Filtered air flows through a shallow chamber in a robot vacuum cleaner's floor to the fan above it. The joint between chamber and fan housing must not leak, or the fan draws in air that has bypassed the dirt inlet.

What it meets:
- Below: the chamber's rim, an upright ABS wall about 1.9 thick round an opening of 63 x 50, corner radius 3.
- Above: the flat underside of the fan housing, 69 x 56, fixed 2 mm above the rim by three screws.
- Pressure inside: up to 1 kPa below the room's.
- The fan motor's vibration should not open the joint.
- It is placed by hand on the rim before the fan goes in. 100,000 a year.

The screws fix the gap at 2 mm, so the seal only has to fill it. Soft foam 3 mm thick is squeezed by a third and follows both faces while the fan shakes.

At about 5 kPa on the rim's roughly 440 mm² it pushes back with 2.2 N. That hardly loads the three screws and doesn't bend the housing.

The ring is 3 mm wide: 62 x 49 mm inside, 68 x 55 outside. It overlaps the 1.9 mm rim by about half a millimetre on each side, so a slightly crooked placement still covers it. The corners are 3 mm inside and 6 outside, which keeps the width constant.

A flat ring of one thickness is die cut from adhesive foam sheet. The adhesive holds it on the rim until the fan is screwed down.

The model, in build123d:

```python
"""Fan gasket."""

from build123d import *

CUT = Mode.SUBTRACT
CLEAR_D = 2.9
SEAL_T = 3
SEAL_W = 3
PLENUM = (53, 116, -25, 25)


def grown(area, by):
    """An area (x0, x1, y0, y1) with a margin all round."""
    return area[0] - by, area[1] + by, area[2] - by, area[3] + by


def rectangle(area, r=0):
    x0, x1, y0, y1 = area
    with BuildSketch() as outline:
        with Locations(((x0 + x1) / 2, (y0 + y1) / 2)):
            RectangleRounded(x1 - x0, y1 - y0, r) if r else Rectangle(x1 - x0, y1 - y0)
    return outline.sketch


def make_flat(area, thickness, r=0, hole=None, hole_r=0, holes=(), hole_d=CLEAR_D):
    """A piece cut from sheet, lying on z = 0."""
    with BuildPart() as flat:
        with BuildSketch():
            add(rectangle(area, r))
            if hole:
                add(rectangle(hole, hole_r), mode=CUT)
            if holes:
                with Locations(*holes):
                    Circle(hole_d / 2, mode=CUT)
        extrude(amount=thickness)
    return flat.part


FAN_PORT = grown(PLENUM, -0.5)
port = FAN_PORT

result = make_flat(grown(port, SEAL_W), SEAL_T, 3 + SEAL_W, port, 3)
```
